Gloved thumbs steer a rescue buoy through this part, which must press six switches about 5 mm tall and keep water out of the handset to IP67. From the centre of the upper key group, the handset's front has a 19.8 mm round opening, four openings around it between 24.2 and 55.8 mm diameter, parted by 3.2 mm diagonal bars, and a 15.8 mm opening 54 mm below; the front's inner land lies 4.5 mm under its outer face and has a groove 1.6 mm wide and 2 mm deep, whose middle runs at 30.5 mm radius round the group and 13 mm round the lower key, joined by straight tangents. The circuit board, 62 mm wide and centred on the keys, lies 6.2 mm below the land, and 1,000 sets a year are built.

Six separate keys would need six seals. One compression-moulded silicone sheet carries them all and needs only one seal, round its edge.

The sheet is 1 mm thick, so it flexes under a thumb. Its lip is 2 mm wide in the 1.6 mm groove, a squeeze of a fifth. At 1.3 mm high it leaves space above for the displaced rubber.

Nothing would keep the lip in its groove if the sheet were held only at the front. A skirt 3 mm wide and 5.2 mm high therefore runs under the lip and stands on the circuit board all round. It is 64 mm across at the upper keys, so at each side 1 mm of its width overhangs the board and 2 mm bear. It also sets the keys just clear of their switches.

The keys have 0.4 mm of play in their openings, so they do not bind. They stand 2 mm proud of the outer face, to be felt through gloves, with 1 mm rounded edges and 1 degree of draft.

The part in CadQuery (millimetres):

```python
"""Keypad. Its lip is squeezed by a fifth in the front's groove, and a skirt under the lip stands on the board all round and keeps it there; each key stands just clear of its switch.
The origin lies in the sheet's underside, 10 mm from the centre of the upper key group towards the lower key; +y points to the upper group, and +z out of the handset."""

import math
import cadquery as cq

DRAFT = 1
SHELL_WALL = 3
PAD_AT, PAD_D, PAD_HUB, CENTRE_KEY, KEY_GAP, POWER_AT, POWER_KEY = (0, 10), 55, 25, 19, 4, (0, -44), 15
KEY_PROUD = 2
WEB_T = 1
WEB_R = (32.5, 15)
KEY_RISE = 5.2
SKIRT_W = 3
LIP = (2, 1.3)
LIP_LAND = (4, 1.5)


def key_plan():
    """The upper key of the group, about the group's centre."""
    corners = []
    for r in (PAD_HUB / 2, PAD_D / 2):
        angle = math.radians(45) + math.asin(KEY_GAP / 2 / r)
        corners.append((r * math.cos(angle), r * math.sin(angle)))
    (xi, yi), (xo, yo) = corners
    return (
        cq.Sketch()
        .segment((xi, yi), (xo, yo))
        .arc((xo, yo), (0, PAD_D / 2), (-xo, yo))
        .segment((-xo, yo), (-xi, yi))
        .arc((-xi, yi), (0, PAD_HUB / 2), (xi, yi))
        .assemble()
        .vertices()
        .fillet(1.5)
    )


def web(z, inset, height):
    lean = math.asin((WEB_R[0] - WEB_R[1]) / math.dist(PAD_AT, POWER_AT))
    R, r = (radius - inset for radius in WEB_R)
    x1, y1 = R * math.cos(lean), PAD_AT[1] - R * math.sin(lean)
    x2, y2 = r * math.cos(lean), POWER_AT[1] - r * math.sin(lean)
    return (
        cq.Workplane("XY", origin=(0, 0, z))
        .moveTo(x2, y2)
        .lineTo(x1, y1)
        .threePointArc((0, PAD_AT[1] + R), (-x1, y1))
        .lineTo(-x2, y2)
        .threePointArc((0, POWER_AT[1] - r), (x2, y2))
        .close()
        .extrude(height)
    )


def web_rim(z, width, height):
    """A band round the keypad's edge."""
    return web(z, (LIP_LAND[0] - width) / 2, height).cut(web(z, (LIP_LAND[0] + width) / 2, height))


keypad = web(0, 0, WEB_T).union(web_rim(WEB_T, *LIP))
keypad = keypad.faces(">Z").edges().fillet(0.4)

key_h = LIP_LAND[1] + SHELL_WALL + KEY_PROUD
key = cq.Workplane("XY", origin=(*PAD_AT, WEB_T)).placeSketch(key_plan()).extrude(key_h, taper=DRAFT)
for angle in (0, 90, 180, 270):
    keypad = keypad.union(key.rotate((*PAD_AT, 0), (*PAD_AT, 1), angle))
for at, d in ((PAD_AT, CENTRE_KEY), (POWER_AT, POWER_KEY)):
    keypad = keypad.union(cq.Workplane("XY", origin=(*at, WEB_T)).circle(d / 2).extrude(key_h, taper=DRAFT))
keypad = keypad.faces(">Z").edges().fillet(1)

result = keypad.union(web_rim(-KEY_RISE, SKIRT_W, KEY_RISE))
```
